Handle for a small ball valve, worked by fingers with up to 0.8 Nm. Heights are from the pipe axis, plan sizes from the stem axis, angles from +X. Open, it points to +Y.

- **Stem:** 6.14 mm, top at 15.6, flats 4.5 mm apart facing ±Y from 11.6 up. An M3 pan head screw holds the handle; its head is 5.6 x 2.4 mm.
- **Boss below:** 12.2 mm across, top at 11.6. Between 120 and 270° it is cut down to 9.6, outside a 7.8 mm wall, with 0.8 mm corner radii. Use those shoulders to stop the handle after 90° clockwise. A hand may force them with 1.5 Nm.
- **Colour plate on top:** 1 mm thick, 8.2 mm wide, from Y -5 to 20. Two sprung legs at Y 9, 4 mm wide and 6.4 mm apart outside, have 0.4 mm barbs that catch 4 mm below the plate.

Room: 25 mm up and 25 mm out. 100,000 a year.

Glass-filled polyamide, PA6-GF30, moulds socket, stop and grip in one piece and is stiff enough for a short handle. It reaches 21.5 mm from the stem, so 0.8 Nm takes about 40 N at the fingers.

A 1.4 mm web lies on the stem's top under the screw. Below it the hub has a socket with 0.1 mm of play on the flats. Above it the grip is hollow, for screw head and colour plate. The skirt is hollow too, which keeps its walls thin and lets the mould part under the web. Two windows in the web take the plate's legs, and the barbs catch beneath.

The stop lug spans 60° of the 150° cut-out, leaving 90°. It hangs down to 9.8 mm, clear of the ledge by 0.2 mm, with its inner corners rounded to match. Forcing it with 1.5 Nm puts about 110 MPa on its contact face. That is high for moist polyamide and must be tested.

The model, in CadQuery:

```python
"""Lever."""

from math import sqrt
import cadquery as cq

ROOT_R = 0.4  # inside corners of mouldings
BOSS_D = 12.2
BEARING_D, LEDGE_R = 7.8, 0.8  # the wall that the ledge leaves round the stem, and its corners
STEM_D = 6.14
STEM_TOP = 15.6
STEM_AF = 4.5
LEVER_W, LEVER_REACH, LEVER_TAIL, LEVER_TOP, TIP_R, TAIL_R = 11.2, 21.5, 6.5, 20.8, 3, 1.5
HUB_D, HUB_Z, SPINE_R, SPINE_END, SKIRT_Z = 11.1, 11.85, 6.2, 315, (12.6, 14.8)
RIM = 1.4
RIM_R = 0.4
DRAFT = 1
OPEN_STOP = 270
LUG_Z, LUG_ANGLE, LUG_PLAY = 9.8, 60, 0.1
WEB_T, LEDGE_W, SOCKET_PLAY, SCREW_HOLE = 1.4, 0.4, 0.1, 3.4
INSERT_SUNK = 0.3
INSERT_T = 1
LEG_Y, LEG_W, LEG_X, LEG_T, LEG_PLAY = 9, 4, 3.2, 0.9, 0.05
BARB = 0.4
LUG_START = OPEN_STOP - LUG_ANGLE
WEB_Z = STEM_TOP + WEB_T
INSERT_Z = LEVER_TOP - INSERT_SUNK - INSERT_T


def sector(radius, start, end, z, hole=0):
    """A slice of a disc about the stem between two angles, at height z; with a hole, its inner corners are round."""
    piece = cq.Sketch().arc((0, 0), radius, start, end - start).segment((0, 0)).close().assemble()
    if hole:
        near = hole / 2 + 0.01
        inner = cq.selectors.BoxSelector((-near, -near, -1), (near, near, 1))
        piece = piece.circle(hole / 2, mode="s").reset().vertices(inner).fillet(LEDGE_R).reset()
    return cq.Workplane(origin=(0, 0, z)).placeSketch(piece)


def lever_outline(inset, z):
    """The lever seen from above, inset from its side, at height z."""
    half, tail, reach = LEVER_W / 2 - inset, LEVER_TAIL - inset, LEVER_REACH - inset
    back, front = -sqrt(tail**2 - half**2), sqrt(reach**2 - half**2)
    outline = (
        cq.Sketch()
        .arc((-half, back), (0, -tail), (half, back))
        .segment((half, back), (half, front))
        .arc((half, front), (0, reach), (-half, front))
        .segment((-half, front), (-half, back))
        .assemble()
        .vertices("<Y")
        .fillet(max(TAIL_R - inset, 0.6))
        .reset()
        .vertices(">Y")
        .fillet(TIP_R - inset)
        .reset()
    )
    return cq.Workplane(origin=(0, 0, z)).placeSketch(outline)


# Skirt under the grip: hollow, and shallower toward the tip
lever = (
    lever_outline(0, STEM_TOP)
    .extrude(HUB_Z - STEM_TOP, taper=2 * DRAFT)
    .cut(lever_outline(RIM + 0.2, STEM_TOP).extrude(HUB_Z - STEM_TOP, taper=-DRAFT))
    .intersect(
        cq.Workplane("YZ")
        .polyline([(0, SKIRT_Z[0]), (LEVER_REACH, SKIRT_Z[1]), (LEVER_REACH, LEVER_TOP), (0, LEVER_TOP)])
        .close()
        .extrude(LEVER_W, both=True)
    )
)

# Hub, the spine at its back, and the stop lug under the spine
hub = cq.Workplane(origin=(0, 0, STEM_TOP)).circle(HUB_D / 2).extrude(HUB_Z - STEM_TOP, taper=2 * DRAFT)
spine = sector(SPINE_R, LUG_START - 2, SPINE_END, STEM_TOP).extrude(HUB_Z - STEM_TOP, taper=DRAFT)
lug = sector(BOSS_D / 2, LUG_START, OPEN_STOP, HUB_Z, BEARING_D + 2 * LUG_PLAY).extrude(LUG_Z - HUB_Z)
lever = lever.union(hub).union(spine).union(lug)

# Grip, with the insert's seat and the room for the screw
lever = (
    lever.union(lever_outline(0, STEM_TOP).extrude(LEVER_TOP - STEM_TOP, taper=DRAFT))
    .cut(lever_outline(RIM, LEVER_TOP).extrude(INSERT_Z - LEVER_TOP, taper=DRAFT))
    .faces(">Z")
    .edges()
    .fillet(RIM_R)
    .cut(lever_outline(RIM + LEDGE_W, LEVER_TOP).extrude(WEB_Z - LEVER_TOP, taper=DRAFT))
    .edges(
        cq.selectors.BoxSelector(
            (-LEVER_W, -LEVER_REACH, WEB_Z - 0.01), (LEVER_W, LEVER_REACH, WEB_Z + 0.01)
        )
    )
    .fillet(ROOT_R)
)

# Socket on the stem's flats
flats = cq.Sketch().circle((STEM_D + SOCKET_PLAY) / 2).rect(2 * STEM_D, STEM_AF + SOCKET_PLAY, mode="i")
lever = lever.cut(cq.Workplane(origin=(0, 0, STEM_TOP)).placeSketch(flats).extrude(HUB_Z - STEM_TOP))

# Screw hole, and windows for the insert's legs
window = LEG_T + 2 * BARB
lever = lever.cut(
    cq.Workplane(origin=(0, 0, STEM_TOP))
    .circle(SCREW_HOLE / 2)
    .center(0, LEG_Y)
    .rarray(2 * (LEG_X + LEG_PLAY) - window, 1, 2, 1)
    .rect(window, LEG_W + 0.4)
    .extrude(WEB_T)
)

result = lever
```
